Everything on a small racing quadcopter is mounted on this plate; measure from its centre on the upper face, x to the tail, y to the right. Four motors with 18.9 mm bells stand at (±46.5, ±58), each on four M2 screws on a 12 mm circle that may be turned to suit, and each shaft end, with a 4.5 mm clip, reaches 1.6 mm below the face; two circuit boards use M2 screws on 20 mm squares centred at x −10 and x 28.5, four posts take M3 screws at (±50, ±12.5), and three 1.5 mm wires from each front motor pass the forward board and must be tied down. Each motor pulls up with 6 N, a crash may put 80 N up or down 12 mm outboard of a motor's axis or strike its bell from the side, and 2,000 cheap, light plates are needed a year.

The 80 N knock sizes the plate, and the price rules out carbon. I rout it in one piece from 3.2 mm FR4 sheet.

The arms are 9.4 mm wide and leave the body at 67 degrees to its long axis. The knock acts 58 mm from the body and gives 80 × 58 / 16 = 290 MPa. FR4 breaks at about 350 MPa along its cloth; the arms lie off that direction, so a sample must be broken.

Each motor pad has a 6 mm hole that clears the shaft clip all round. Its two outer corners reach 14.8 mm from the motor's axis, 5.4 mm past the bell, but slantwise; along the arm they stand 2.7 mm past it, so a wall at the arm's end meets them before the bell. A thin pole can pass between the corners, so the edges there run straight. A pad hollowed into lobes would save about 0.3 g a motor, but its end would lie 9.1 mm from the axis, 0.4 mm inside the bell, and an upright pole under about 16 mm thick would strike the bell first. Hollows in the flanks would lie 8.7 mm from the axis, 0.7 mm inside the bell, and there a pole under about 32 mm would do the same; on the front motors one of these hollows would lie nearly straight ahead. The straight edges lie 12.1 mm from the axis at the arm's end and 10.3 mm on the flanks, both outside the bell's 9.45 mm, so an upright pole of any thickness meets the plate first.

A 12 mm square window under each board lets air through, and a larger one at the nose saves about 1.5 g. A tab on each side, with a 4.2 x 1.8 mm slot, takes a cable tie for the front motor's wires.

The model, in build123d:

```python
"""Base plate, drawn upward from the centre of its lower face; the upper face is at z = 3.2.

BASE_Z and the heights in motor_place and on_arm count from the floor, 2 mm below the lower face; the holes go right through, so this does not alter them.
"""

import math
from build123d import *

MOTOR_X, MOTOR_Y = 46.5, 58
FLOOR_GAP = 2  # the heads of the motor screws are the feet
BASE_T = 3.2
BASE_Z = FLOOR_GAP + BASE_T
POST_X = 50
POST_Y = 12.5
M2_CLEAR = 2.2
M3_CLEAR = 3.2
ARM_ANGLE, ARM_W = 67, 9.4
# Corners of half a motor pad: along the arm from the motor, across it, radius. The edges between them run straight, outside the bell.
PAD_CORNERS = [(-9.5, ARM_W / 2, 8), (-3.8, 10.3, 2.6), (12.1, 10.3, 2.6)]
WAIST_CORNERS = [(25.3, 20, 13), (10.6, 20, 5), (2.9, 29.2, 2.8), (-1, 22.5, 6), (-23.4, 15.5, 19)]
BODY_HALF_W, BODY_END, BODY_END_R, BODY_SCOOP, BODY_SCOOP_R = 15.7, 54, 3, 49.4, 30
ARMPIT_R = 2.5
MOTOR_PCD, CLIP_HOLE = 12, 6  # four M2 on a 12 mm circle, the 15xx motor standard
CAMERA_WINDOW_X, CAMERA_WINDOW = -41.3, (11.6, 22.5, 4.5)
VENT_WINDOW = (12, 12, 3)  # under each board
TIE_X, TIE_Y, TIE_ANGLE, TIE_SLOT = 2.3, 20.3, 40, (4.2, 1.8)
STACK = 20  # 20 x 20 mm, M2, the mini stack standard
FC_X = -10
ESC_X = 28.5
QUADRANTS = [(1, 1), (-1, 1), (1, -1), (-1, -1)]


def turned(angle, u, v=0):
    c, s = math.cos(math.radians(angle)), math.sin(math.radians(angle))
    return u * c - v * s, u * s + v * c


def rounded_outline(corners):
    """A face inside corners (x, y, radius), each rounded by its own radius."""
    arcs = []
    for before, (x, y, r), after in zip(corners[-1:] + corners, corners, corners[1:] + corners):
        p = Vector(x, y)
        u, v = (Vector(*before[:2]) - p).normalized(), (Vector(*after[:2]) - p).normalized()
        half = math.acos(u.dot(v)) / 2
        reach = r / math.tan(half)
        arcs.append((p + u * reach, p + (u + v).normalized() * (r / math.sin(half) - r), p + v * reach))
    with BuildSketch() as outline:
        with BuildLine():
            for (a, m, b), following in zip(arcs, arcs[1:] + arcs):
                if (a - b).length > 1e-6:
                    ThreePointArc(a, m, b)
                Line(b, following[0])
        make_face()
    face = outline.sketch.face()
    return face if face.normal_at().Z > 0 else -face


def both_sides(half):
    """Corners of a right half, from the centre line to the centre line, and their mirror images."""
    return half + [(x, -y, r) for x, y, r in reversed(half) if y]


def motor_place(sx, sy):
    """On the arm's top face under a motor, x pointing out along the arm."""
    return Pos(sx * MOTOR_X, sy * MOTOR_Y, BASE_Z) * Rot(0, 0, sy * (90 - sx * (90 - ARM_ANGLE)))


def on_arm(sx, sy, u, v, z=0):
    """A point u along an arm from its motor, v toward the waist, z over the arm."""
    x, y = turned(ARM_ANGLE, u, v)
    return sx * (MOTOR_X + x), sy * (MOTOR_Y + y), BASE_Z + z


MOTOR_HOLES = [turned(45 + 90 * k, MOTOR_PCD / 2) for k in range(4)]
POSTS = [(sx * POST_X, sy * POST_Y) for sx, sy in QUADRANTS]
STACK_HOLES = [(sx * STACK / 2, sy * STACK / 2) for sx, sy in QUADRANTS]
FC_SCREWS = [(FC_X + x, y) for x, y in STACK_HOLES]
ESC_SCREWS = [(ESC_X + x, y) for x, y in STACK_HOLES]


def base_outline():
    pad = [(u, -v, r) for u, v, r in PAD_CORNERS] + PAD_CORNERS[::-1]
    pad = [(*on_arm(1, 1, u, v)[:2], r) for u, v, r in pad]
    armpit = pad[0][0] - (pad[0][1] - BODY_HALF_W) / math.tan(math.radians(ARM_ANGLE))
    rear = [(BODY_SCOOP, 0, BODY_SCOOP_R), (BODY_END, BODY_HALF_W, BODY_END_R), (armpit, BODY_HALF_W, ARMPIT_R), *pad]
    return rounded_outline(both_sides(rear + WAIST_CORNERS + [(-x, y, r) for x, y, r in reversed(rear)]))


with BuildPart() as plate:
    extrude(base_outline(), amount=BASE_T)
    with BuildSketch():
        with Locations((CAMERA_WINDOW_X, 0)):
            RectangleRounded(*CAMERA_WINDOW)
        with Locations((FC_X, 0), (ESC_X, 0)):
            RectangleRounded(*VENT_WINDOW)
        for side in (1, -1):
            with Locations((TIE_X, side * TIE_Y)):
                SlotOverall(*TIE_SLOT, rotation=side * TIE_ANGLE + 90)
    extrude(amount=BASE_T, mode=Mode.SUBTRACT)
    with Locations(*POSTS):
        Hole(M3_CLEAR / 2)
    with Locations(*FC_SCREWS, *ESC_SCREWS):
        Hole(M2_CLEAR / 2)
    with Locations(*[motor_place(*q) for q in QUADRANTS]):
        Hole(CLIP_HOLE / 2)
        with Locations(*MOTOR_HOLES):
            Hole(M2_CLEAR / 2)

result = plate.part
```
